Hold a frameless motor's stator and front bearing in a robot joint. Datum is the motor-side face of the housing's web.

The web is 4 mm thick, with a 66 H7 hole. Twelve M4 screw heads, 7 mm wide and 4 mm high, stand on it on a 75 mm circle; between two of them is a 3.4 mm hole for a 3 mm dowel. Stator: 85 mm, from +13.4 to +28.4 mm, with windings 5.5 mm longer at each end. Bearing: 40 × 52 × 7 mm at +1.3 mm. Shaft seal: 40 × 50 × 4 mm, ending at +0.3 mm. An end bell of 101 mm closes the motor at +36.4 mm; four M3 screws on a 94 mm circle run past you from it into the housing. On the same circle two M3 screws fasten it to you, and the ends of four M3 studs stand 0.2 mm out of its face. Counted anticlockwise from the harness, seen from the end bell, the first screw head is at 0°, the dowel at 15°, the first stud at 45°, the first long screw at 68° and the first of the two short ones at 115°; each set is evenly spaced.

The motor has to be shifted sideways by up to 0.07 mm at assembly, until the gear runs true. Motor leads and an 11 mm wide harness pass on opposite sides. Peak torque 2.6 N m; 1,500 a year.

Stator and bearing must share one axis, or the rotor runs off centre, so both seats are turned in one piece of 6061-T6, which also leads heat from the stator to the housing.

The pilot is 65.85 mm in the 66 mm hole. That 0.15 mm of play lets the whole motor move until the gear has centred it; then the long screws clamp it against the web. A 3 mm dowel in its larger hole allows the shift and stops the motor from turning far if the clamping slips.

The barrel is 90 mm outside and 85.05 mm inside, a 2.5 mm wall, so the long screws pass beside it. A 101 mm flange, 7 mm thick, meets the end bell.

Twelve pockets, 8 mm wide and 4.5 mm deep, clear the screw heads, so the base sits flat on the web. One notch in the flange passes the harness; the one opposite is cut through the wall to let out the motor's leads. The bearing's seat has 0.02 mm of play for adhesive.

The part in build123d (millimetres):

```python
"""Large stator carrier. z = 0 is the joint's centre: the brief's datum, the web's motor-side face, lies at z = -7.2, and +z points to the end bell."""

import math
from types import SimpleNamespace
from build123d import *

WRIST_CLOCKING = 60  # wrist 1 about the forearm: its collar is pinned so turned
PITCH = {2: 0.4, 2.5: 0.45, 3: 0.5, 4: 0.7, 5: 0.8, 6: 1}
CLEARANCE = {2.5: 2.9, 3: 3.4, 4: 4.5, 5: 5.5}
SLIP = 0.04  # play of a pilot, taken off the shaft
FLOAT = 0.15  # play of the motor's pilot, within which it is centred in its gear at assembly
BOND = 0.02  # play of a bearing's bonded seat
TIGHT = 0.02  # interference of a dowel or a bearing's ring
BREAK = 0.3  # broken edge
LEAD_IN = 0.5
RIM_SLANT = 25
CAP_OVERLAP = 4
CAP_SEAT, CAP_LAND = 0.5, 1.7  # the rim is milled so far under the cast barrel, and left bare, to centre the cap
CAP_GROOVE_WIDTH = 1.5
CAP_GROOVE_STEP = 1
GASKET_ROOM = 1.35
CLAMP_RING = 5
CLAMP_PILOT = 2
PORT_STEP = 1
PORT_CORD_DEPTH = 1.15
SEAL = 4
WEB = 4
FLANGE_PILOT = 2
SUPPORT_WIDTH = 4
PRELOAD_WASHER, FRICTION_WASHER, PRESSURE_PLATE, BRAKE_SPRING = 1.2, 0.5, 0.8, 1.5
BELL_LIP, BELL_RECESS, TIE_TURN = 1, 2.1, 68
STAR = 1.5
LOCK_RING = 3.5
BACK_OFF = 0.7
STANDOFF = 6
BOARD = 1.6
BRAKE_PLATE = 6
PLATE_WEB = 2
SOLENOID_SUNK = 0.5  # its seat is spot-faced
READER_HEIGHT = 1
READER_GAP = 0.5
CODE_DISC, CODE_HUB, CODE_SHIFT = 1.2, 3.9, 0.6  # the output's encoder ring, and how far both rings can be shifted
LINER = 0.5
OUTSIDE = dict(
    name=("Large", "Small"),
    d=(116, 76),  # barrel and side port
    front=(-60, -40),  # the housing's face at the output
    port=(70, 48),  # the side port's face
    band=(10, 8),
    gap=(1.5, 2),  # dark seam between two joints
    blend=(28, 18),  # how far the blend of barrel and port reaches at the flanks
    lip=(34, 22.5),  # lower edge of the cap, on the axis
    crown=(53.5, 44.5), crown_slant=(14, 7),  # where the cap begins to round over
    top=(65, 60), top_slant=(9, 7), top_d=(93, 45), top_shift=(5, 0),  # the cap's flat
    tube_d=(102, 76),
    collar=(12.5, 1.5),  # from the port's face to the tube
)
INSIDE = dict(
    wall=(4, 3.5),
    cap_play=(0.25, 0.2), barb=(0.75, 0.55),  # a side: the skirt's play on its seat, and how far a barb reaches in under it
    barb_saw=(80, 63),
    tube_wall=(3, 2.5), sleeve_bore=(91, 66.5), tube_dowel_turn=(180, -90 - WRIST_CLOCKING / 2),
    spigot_d=(104, 67), spigot=(12, 10), spigot_bore=(81, 51),
    port_screw=((4, 12), (3, 8)), port_screw_at=(5.1, 4.1), port_thread=(7.8, 5), port_step_at=(7.9, 6.3), port_ring_at=(10.3, 8.3),
    roller=((70, 100, 13), (30, 55, 10)), roller_pitch=(84.2, 42.1), roller_d=(4.9, 3.8),  # crossed roller bearing
    clamp_screws=(12, 8), clamp_circle=(108, 65),
    land_d=(80, 38),  # under the output seal
    flange_screw=((4, 16), (3, 12)), flange_circle=(57, 23), flange_floor=(6, 5),
    flange_pocket=(67, 30), flange_hole=(24, 12), flange_web=(3.2, 2.6),
    hub_shoulder=(2, 2), hub_screws=(8, 6),
    hub_dowel=((5, 10), (3, 8)), flange_dowel_sunk=(5, 4.5), cup_dowel_sunk=(7.2, 5.8),  # two in each face: they back up the screws' friction in a collision
    gear=(25, 14), spline_d=(85, 50), spline=(10, 6), spline_pass=(93, 51),  # strain wave cup set; its maker bores boss and cam for the hollow shaft
    spline_screw=((4, 12), (3, 10)), spline_screws=(12, 6), spline_circle=(75, 44), head_room=(8, 6.5),
    cup=(21.8, 18.5), cup_bore=(61.3, 34), cup_wall=(0.5, 0.4), boss_d=(45, 26), boss=(3, 2.4),
    cup_screw=((5, 12), (3, 10)), cup_circle=(35.5, 19.5),
    cam=(9, 6), cam_recess=(2, 1.5), cam_screw=((3, 12), (2.5, 8)), cam_circle=(34, 19.5),
    hollow_d=(25, 12), hollow_bore=(22, 10), hollow_flange=(3, 2), support_d=(32, 18),  # bearings 6705 and 6701
    web_bore=(66, 37), carrier_d=(90, 54), carrier_wall=(6.9, 5.3), carrier_flange=(7, 6), dowel=((3, 10), (3, 8)),
    ball=((40, 52, 7), (25, 32, 4)), motor_seal_d=(50, 32), shaft_bore=(28, 14),  # bearings 6808 and 6705
    stator_d=(85, 50), stack=(15, 8),  # standard frames; the large one is stacked 2 longer to order
    winding=(5.5, 4), winding_rim=(2.2, 1.6), stator_bore=(63, 35), rotor_bore=(51, 26),
    bell_d=(101, 65), bell_screw=((3, 10), (2.5, 8)), bell_circle=(94, 57.5), bell_recess=(78, 52), tie_screw=((3, 50), (3, 35)),
    notch=(15, 10), notch_x=(45.5, 27.5), notch_r=(3, 2),  # cable ways past the motor
    lock_d=(50, 32), set_screw=((2, 3), (2, 2.5)), lug_root=(12, 8), lug_tip=(4, 3), keyway=(4, 3),
    pin_r=(35.5, 23.5), pin_d=(5, 4), solenoid=((19, 10.5), (13, 9)), solenoid_thread=((10, 1), (8, 0.75)), solenoid_seat_d=(20, 16),
    pin_spring=(1.5, 0.8), pin_pull=(3.2, 1.3),  # N: the spring, and the over-excited coil, warm, at full stroke
    code_bore=(38.5, 23.5),  # of the motor's encoder ring
    board_hole=(16, 9), board_notch_x=(43, 26),
    pole=(4.2, 2.5), socket=((10, 5), (6.5, 3.4)), plug_out=(4, 2.5), pin_hole=(1.7, 1.1),
    wire=(2.6, 1.7), lead=(2, 1.2), wire_bend=(9.5, 6), wire_x=(50, 30.8), wire_loop=(32, 19),
    motor_torque=(1.6, 0.25), motor_grams=((189, 178, 135), (40, 43, 33)),
    gear_torque=(67, 7.8), gear_grams=((210, 62, 126), (45, 18, 27)),
    rated=(108, 11), peak=(157, 28),  # the gear's largest mean torque, and its peak at start and stop
    roller_load=(27.7, 8.36), roller_grams=((200, 150), (71, 49)),
    waves=(6, 4), preload_force=(60, 30),
    brake_springs=(3, 2), brake_waves=(4, 3), brake_sheet=(0.3, 0.25), brake_free=(2.65, 2.25), brake_force=(60, 16),  # nested wave washers; height and N of each
    brake_slip=(1.8, 0.2),  # N m, on two faces at a friction of 0.22: the lock ring is set to it with a torque gauge, then locked
    pad=((0, -36, 44, 14), (0, -24, 26, 9)),  # thermal pad: x, y, length, width
)


def slanted(size):
    """A size, drawn out by the rim's slant."""
    return size / math.cos(math.radians(RIM_SLANT))


def joint_size(k):
    """One size of joint, with the stations that its parts stack up to along z."""
    j = SimpleNamespace(**{name: both[k] for name, both in {**OUTSIDE, **INSIDE}.items()})
    j.nose = j.front - CLAMP_RING
    j.seam = j.nose - j.gap  # the next link's face
    j.rim = j.lip + CAP_OVERLAP
    j.catch = j.rim - CAP_LAND
    j.cap_grooves = [j.catch - slanted(CAP_GROOVE_WIDTH / 2 + step) for step in (0, CAP_GROOVE_STEP)]
    j.ledge = j.rim + slanted(GASKET_ROOM)
    j.cap_seat_d = j.d - 2 * CAP_SEAT
    j.skirt_d, j.barb_d = j.cap_seat_d + 2 * j.cap_play, j.cap_seat_d - 2 * j.barb
    j.roller_0 = j.front + CLAMP_PILOT
    j.roller_1 = j.roller_0 + j.roller[2]
    j.flange_seat = j.roller_0 - j.flange_floor
    j.hub_0 = j.roller_0 + FLANGE_PILOT + LINER
    j.hub_1 = j.roller_1 + j.hub_shoulder
    j.boss_1 = j.hub_1 + j.boss
    j.hollow_0 = j.hub_1 - 4
    j.spline_0 = j.hub_1 + j.cup
    j.spline_1 = j.spline_0 + j.spline
    j.cam_1 = j.spline_1 - 0.8
    j.shaft_0 = j.cam_1 - j.cam_recess
    j.web_1 = j.spline_1 + WEB
    j.carrier_0 = j.spline_1 + 0.3
    j.front_ball = j.carrier_0 + SEAL + 1
    j.wall_1 = j.web_1 + j.carrier_wall
    j.stack_0 = j.wall_1 + 1 + j.winding
    j.rotor_0, j.rotor_1 = j.stack_0 - 2, j.stack_0 + j.stack + 2
    j.bell_0 = j.stack_0 + j.stack + j.winding + 1
    j.carrier_1 = j.bell_0 + 1.5
    j.rear_ball = j.rotor_1 + 0.5
    j.preload = j.rear_ball + j.ball[2]
    j.bell_lip = j.preload + PRELOAD_WASHER + BELL_LIP
    j.bell_1 = j.bell_lip + BELL_RECESS
    j.spacer_1 = j.bell_lip + 0.5
    j.star_0 = j.spacer_1 + PRESSURE_PLATE + FRICTION_WASHER
    j.spring_0 = j.star_0 + STAR + FRICTION_WASHER + PRESSURE_PLATE
    j.spring_seats = [j.spring_0 + n * j.brake_sheet for n in range(j.brake_springs)]
    j.spring_height = BRAKE_SPRING - (j.brake_springs - 1) * j.brake_sheet
    j.lock_0 = j.spring_0 + BRAKE_SPRING
    j.thread_0, j.thread_1 = j.lock_0 - 1, j.lock_0 + LOCK_RING + 0.3
    j.code_0 = j.lock_0 + LOCK_RING + BACK_OFF
    j.plate_0 = j.bell_1 + STANDOFF
    j.plate_1 = j.plate_0 + BRAKE_PLATE
    j.solenoid_0 = j.plate_1 - SOLENOID_SUNK
    j.board_0 = j.plate_0 + PLATE_WEB + STANDOFF
    j.board_1 = j.board_0 + BOARD
    j.code_1 = j.board_0 - READER_HEIGHT - READER_GAP
    j.shaft_1 = j.code_1 - CODE_DISC - CODE_SHIFT
    j.code_hub = j.code_1 - CODE_DISC - CODE_HUB
    j.output_key, j.motor_key = j.code_hub + 1.6, j.code_0 + 1.4
    j.support_0 = j.code_hub - CODE_SHIFT - SUPPORT_WIDTH
    j.code_d = j.code_bore - 0.5  # of the output's encoder ring
    j.inner_ring_d = j.ball[0] + 0.31 * (j.ball[1] - j.ball[0])  # what may touch a motor bearing's rings
    j.outer_ring_d = j.ball[1] - 0.31 * (j.ball[1] - j.ball[0])
    j.tube_seat = j.tube_d - 2 * j.tube_wall + 0.4
    j.port_seal_d = j.spigot_d - PORT_STEP
    j.port_groove_d = j.port_seal_d - SLIP - 2 * PORT_CORD_DEPTH
    return j


LARGE = joint_size(0)
DOWN = (Align.CENTER, Align.CENTER, Align.MAX)


def broken(corners):
    """A closed outline of (diameter, z) corners; a third number chamfers that corner."""
    points = []
    for k, (d, z, *size) in enumerate(corners):
        for other in (corners[k - 1], corners[(k + 1) % len(corners)]) if size else ():
            share = size[0] / math.hypot((other[0] - d) / 2, other[1] - z)
            points.append((d + (other[0] - d) * share, z + (other[1] - z) * share))
        points += [] if size else [(d, z)]
    return points


def half_section(outside, inside=None, radius=0, at=Location()):
    """The half section of a round piece, from its outside and its bore, both listed toward +z."""
    inside = inside or [(0, outside[0][1]), (0, outside[-1][1])]
    with BuildSketch(Plane(at * Plane.XZ.location)) as half:
        Polygon(*[(d / 2, z) for d, z in broken(outside + inside[::-1])], align=None)
        if radius:
            fillet([v for v in half.vertices() if outside[0][1] + 0.01 < v.Y < outside[-1][1] - 0.01], radius)
    return half.sketch


def circle_of(count, circle, z, start=0, up=True):
    """Places on a bolt circle; their z points out of the face."""
    return [Rot(0, 0, start + 360 * k / count) * Pos(circle / 2, 0, z) * Rot(0 if up else 180, 0, 0) for k in range(count)]


def pattern(spots, d, depth, through=True, tap=0, pitch=0, thread=0, ream=False, counterbore=None, countersink=0):
    return SimpleNamespace(**locals())


def tapped(spots, size, depth, through=True, pitch=0):
    pitch = pitch or PITCH[size]
    return pattern(spots, size - pitch, depth if through else depth + 3 * pitch, through, tap=size, pitch=pitch, thread=depth)


def drill(*patterns):
    """Cuts hole patterns out of the part that is being built."""
    for holes in (holes for holes in patterns if holes.spots):
        steps = [(holes.d, holes.depth), (holes.tap, holes.thread), holes.counterbore or (0, 0)]
        with Locations(*[spot * Pos(0, 0, 0.05) for spot in holes.spots]):
            for d, depth in steps[holes.thread == holes.depth:]:
                if d:
                    Cylinder(d / 2, depth + 0.05, align=DOWN, mode=Mode.SUBTRACT)
            if holes.countersink:
                Cone(0, holes.countersink / 2 + 0.05, holes.countersink / 2 + 0.05, align=DOWN, mode=Mode.SUBTRACT)


def notches(j, inner, sides=(0, 180)):
    """Cable ways in the edge of a disc."""
    with BuildSketch() as ways:
        with Locations(*[Rot(0, 0, side) * Pos(inner + j.d / 4, 0) for side in sides]):
            RectangleRounded(j.d / 2, j.notch, j.notch_r)
    return ways.sketch


def spline_spots(j, z, up=False):
    return circle_of(j.spline_screws, j.spline_circle, z, up=up)


def carrier_dowel_spot(j, z):
    return circle_of(1, j.spline_circle, z, 180 / j.spline_screws, up=False)


def bell_spots(j, z):
    return circle_of(2, j.bell_circle, z, 115)


def tie_spots(j, z):
    return circle_of(4, j.bell_circle, z, TIE_TURN)


def standoff_spots(j, z):
    return circle_of(4, j.bell_circle, z, 45)


def carrier_profile(j):
    pilot, under, seal_1 = j.web_bore - FLOAT, j.carrier_1 - j.carrier_flange, j.carrier_0 + SEAL
    room, bore, seat = j.stator_d - 2 * j.winding_rim + 2, j.stator_d + 0.05, j.ball[1] + BOND
    return ([(pilot, j.carrier_0, LEAD_IN), (pilot, j.web_1), (j.carrier_d, j.web_1, LEAD_IN), (j.carrier_d, under), (j.bell_d, under, BREAK), (j.bell_d, j.carrier_1, BREAK)],
            [(j.motor_seal_d, j.carrier_0, LEAD_IN), (j.motor_seal_d, seal_1), (j.outer_ring_d, seal_1), (j.outer_ring_d, j.front_ball), (seat, j.front_ball),
             (seat, j.wall_1, BREAK), (room, j.wall_1), (room, j.stack_0), (bore, j.stack_0), (bore, j.carrier_1, LEAD_IN)])


def carrier_holes(j):
    """From below, room for the heads of the circular spline's screws, and the dowel's hole; then the flange's holes."""
    size = j.bell_screw[0]
    return [pattern(spline_spots(j, j.web_1), j.head_room, j.spline_screw[0] + 0.5, through=False), pattern(carrier_dowel_spot(j, j.web_1), j.dowel[0] - TIGHT, j.carrier_wall, ream=True),
            tapped(bell_spots(j, j.carrier_1), size, j.carrier_flange), pattern(standoff_spots(j, j.carrier_1), CLEARANCE[size], j.carrier_flange),
            pattern(tie_spots(j, j.carrier_1), CLEARANCE[j.tie_screw[0]], j.carrier_flange)]


def carrier_notches(j):
    """(how far in, side): the harness passes on the port side, and the motor's leads leave through the wall opposite."""
    return [(j.notch_x, 0), (j.stator_d / 2 - 5, 180)]


j = LARGE

with BuildPart() as carrier:
    revolve(half_section(*carrier_profile(j)), Axis.Z)
    drill(*carrier_holes(j))
    for inner, side in carrier_notches(j):
        extrude(Pos(0, 0, j.carrier_1) * notches(j, inner, [side]), -j.carrier_flange - 0.3, mode=Mode.SUBTRACT)

result = carrier.part
```
